- Deck for the electronics in a spraying drone's nose; it also closes the nose from below.
- Datum: x forward from the craft's centre, y left, z up from the frame's underside.
- Hangs from: M5 threads at (70, ±84); M6 nuts in two beams at (262, ±153.5), with 13 mm flanges 1 mm proud.
- On top: hood screws at (116 and 236, ±127), its foot, 2.2 mm thick, reaching x 386 and, at its rounded front corners, (380, ±69); flight board on M3 dampers at (152 and 192, ±44), seats at z 6; radio screws at (275, -9 and -61); radar, threaded M4, at (361, ±38).
- Below, ears at z -14: terrain sensor screws at (292, 14 and 66), camera at (345, ±26). Their cables pass up.
- Keep clear: arm clamps beyond y ±118 up to x 92, then ±146 up to x 197; spray module below z -34.
- Units under 0.15 kg each, at 3 g; stones, spray, hosing.
- 4,000 a year.

Many fixing points at three heights on one plate call for a moulding, where each boss costs nothing extra. PA6-GF30 is stiff enough for the sensors and takes thread-forming screws directly.

The shape is an upturned tray: a flat 2.4 mm deck with a 26 mm skirt hanging from it. Opening downward, it holds no water, and it stays 8 mm above the spray module. Ribs 1.5 mm thick cross the underside. They are thinner than the deck, to limit sink marks on top, and stop 8 mm short of the skirt's edge.

Bosses for the hood and radio go 12 mm down. Those for the terrain sensor and camera end at z -14. Four posts rise 6 mm for the board's dampers, with 4 mm holes for M3 inserts. The pads at the beam nuts are 4.5 mm thick and recessed 1 mm for the flanges. An 18 mm hole passes the cables. The plan narrows beside the arm clamps and widens ahead of them to reach the beams. Its front corners are at (390, ±66), which puts the deck's edge 2 mm outside the hood's foot. With them at (390, ±60), the foot's two rounded corners would overhang the deck by 2 mm, and only 0.2 mm of the wall would be carried there, too little to keep the nose closed.

The model, in CadQuery:

```python
"""Bottom shield. The deck of the nose, with its skirt and ribs below.

Here z counts from the ground: the frame's underside, the brief's z 0, is at FLOOR_Z = 481.5.
"""

import math
import cadquery as cq

SIDES = (-1, 1)
DRAFT = 1.0
FINE_DRAFT = 0.6
CLEAR = {3: 3.4, 4: 4.5, 5: 5.5, 6: 6.6, 8: 9.0}
PILOT = 2.9  # for 3.5 mm thread-forming screws


def slope(angle):
    return math.tan(math.radians(angle))


def pairs(*points):
    return [(x, s * y) for x, y in points for s in SIDES]


def corners(x, y):
    return pairs((-x, y), (x, y))


ARM_Z = 524
BEAM_Y = 153.5
BEAM_W = 15
BEAM_H = 85
FLOOR_Z = ARM_Z - BEAM_H / 2
SHIELD_BOLT_X = 262
NUT_HEAD = 1
EAR_T = 4.5
SHIELD_SCREWS, SHIELD_DEPTH = pairs((70, 84)), 26
HOOD_SCREWS = pairs((116, 127), (236, 127))
RADAR_X = (346, 376)
BOARD_SCREWS = corners(44, 20)
COMPUTER_AT = (172, 0, FLOOR_Z + 6)
TERRAIN_AT, CAMERA_AT, RADIO_AT, UNIT_SCREW_Y = (292, 40), (345, 0), (275, -35), 26
SHIELD_WIRE_HOLE = (318, -20)
COMPUTER_SCREWS = [(COMPUTER_AT[0] - y, x) for x, y in BOARD_SCREWS]
RADAR_SCREWS = pairs((sum(RADAR_X) / 2, 38))


def outline(points, r):
    """A polygon with corner radius r."""
    wire = cq.Wire.makePolygon([cq.Vector(x, y, 0) for x, y in points], close=True)
    return wire.fillet2D(r, wire.Vertices())


def both_sides(half):
    """The corners of an outline that is symmetric about X, from those on its left side."""
    return [*half, *((x, -y) for x, y in half[::-1])]


def inset(wire, by):
    return wire.offset2D(-by)[0]


def prism(wires, z0, z1, draft=DRAFT):
    """Outlines extruded from z0 to z1, narrowing toward z1 by the draft."""
    return (
        cq.Workplane("XY")
        .newObject(wires)
        .toPending()
        .extrude(z1 - z0, taper=draft)
        .translate((0, 0, z0))
    )


def posts(points, d, z0, z1, draft=DRAFT):
    """Bosses or cored holes, d across at z0 and narrowing toward z1."""
    h = abs(z1 - z0)
    cone = cq.Solid.makeCone(
        d / 2, d / 2 - h * slope(draft), h, cq.Vector(0, 0, 0), cq.Vector(0, 0, z1 - z0)
    )
    return (
        cq.Workplane("XY", origin=(0, 0, z0))
        .pushPoints(points)
        .eachpoint(lambda loc: cone.moved(loc), useLocalCoordinates=True)
    )


def holes(points, d, z0, z1):
    return cq.Workplane("XY", origin=(0, 0, z0)).pushPoints(points).circle(d / 2).extrude(z1 - z0)


def bays(wire, xs, ys, t, r):
    """What ribs of thickness t at xs and ys leave of an outline, with corner radius r."""
    plan = (
        cq.Sketch()
        .face(wire)
        .push([(x, 0) for x in xs])
        .rect(t, 1000, mode="s")
        .push([(0, y) for y in ys])
        .rect(1000, t, mode="s")
        .reset()
    )
    return [inset(inset(bay.outerWire(), r), -r) for bay in plan.faces().vals()]


def ribbed_tray(wire, rim, floor, wall, back, xs, ys, t):
    """An upturned tray whose ribs end so far back from its rim, t thick. Inside, the edges of its floor are rounded with half the wall."""
    inside = bays(inset(wire, wall + back * slope(DRAFT)), xs, ys, t, 0.8 * wall)
    pockets = (
        prism(inside, rim + back, floor - wall, FINE_DRAFT)
        .faces(">Z")
        .edges()
        .fillet(wall / 2)
    )
    return (
        prism([wire], rim, floor)
        .cut(prism([inset(wire, wall)], rim, rim + back))
        .cut(pockets)
    )


def unit_screws(at):
    return [(at[0], at[1] + s * UNIT_SCREW_Y) for s in SIDES]


low, wall = FLOOR_Z - SHIELD_DEPTH, 2.4
edge = BEAM_Y + BEAM_W / 2 + 4
plan = outline(both_sides([(390, 66), (340, 96), (284, edge), (240, edge), (214, 142), (106, 142), (92, 114), (56, 114)]), 8)
short_posts = HOOD_SCREWS + unit_screws(RADIO_AT)
long_posts = unit_screws(TERRAIN_AT) + unit_screws(CAMERA_AT)
bolts = pairs((SHIELD_BOLT_X, BEAM_Y))

shield = (
    ribbed_tray(plan, low, FLOOR_Z, wall, 8, (82, 172, 249), (-100, 100), 1.5)
    .union(posts(short_posts, 7.6, FLOOR_Z, FLOOR_Z - 12))
    .union(posts(long_posts, 7.6, FLOOR_Z, FLOOR_Z - 14))
    .union(posts(bolts, 22, FLOOR_Z, FLOOR_Z - EAR_T))
    .union(posts(COMPUTER_SCREWS, 8, FLOOR_Z, COMPUTER_AT[2]))
    .cut(holes(COMPUTER_SCREWS, 4, FLOOR_Z, COMPUTER_AT[2]))
    .cut(posts(short_posts, PILOT + 0.1, FLOOR_Z, FLOOR_Z - 12, FINE_DRAFT))
    .cut(posts(long_posts, PILOT + 0.1, FLOOR_Z - 14, FLOOR_Z - 2, FINE_DRAFT))
    .cut(holes(bolts, CLEAR[6], FLOOR_Z - EAR_T, FLOOR_Z))
    .cut(posts(bolts, 14, FLOOR_Z, FLOOR_Z - NUT_HEAD))
    .cut(holes(SHIELD_SCREWS, CLEAR[5], FLOOR_Z - wall, FLOOR_Z))
    .cut(holes(RADAR_SCREWS, CLEAR[4], FLOOR_Z - wall, FLOOR_Z))
    .cut(holes([SHIELD_WIRE_HOLE], 18, FLOOR_Z - wall, FLOOR_Z))
)

result = shield
```
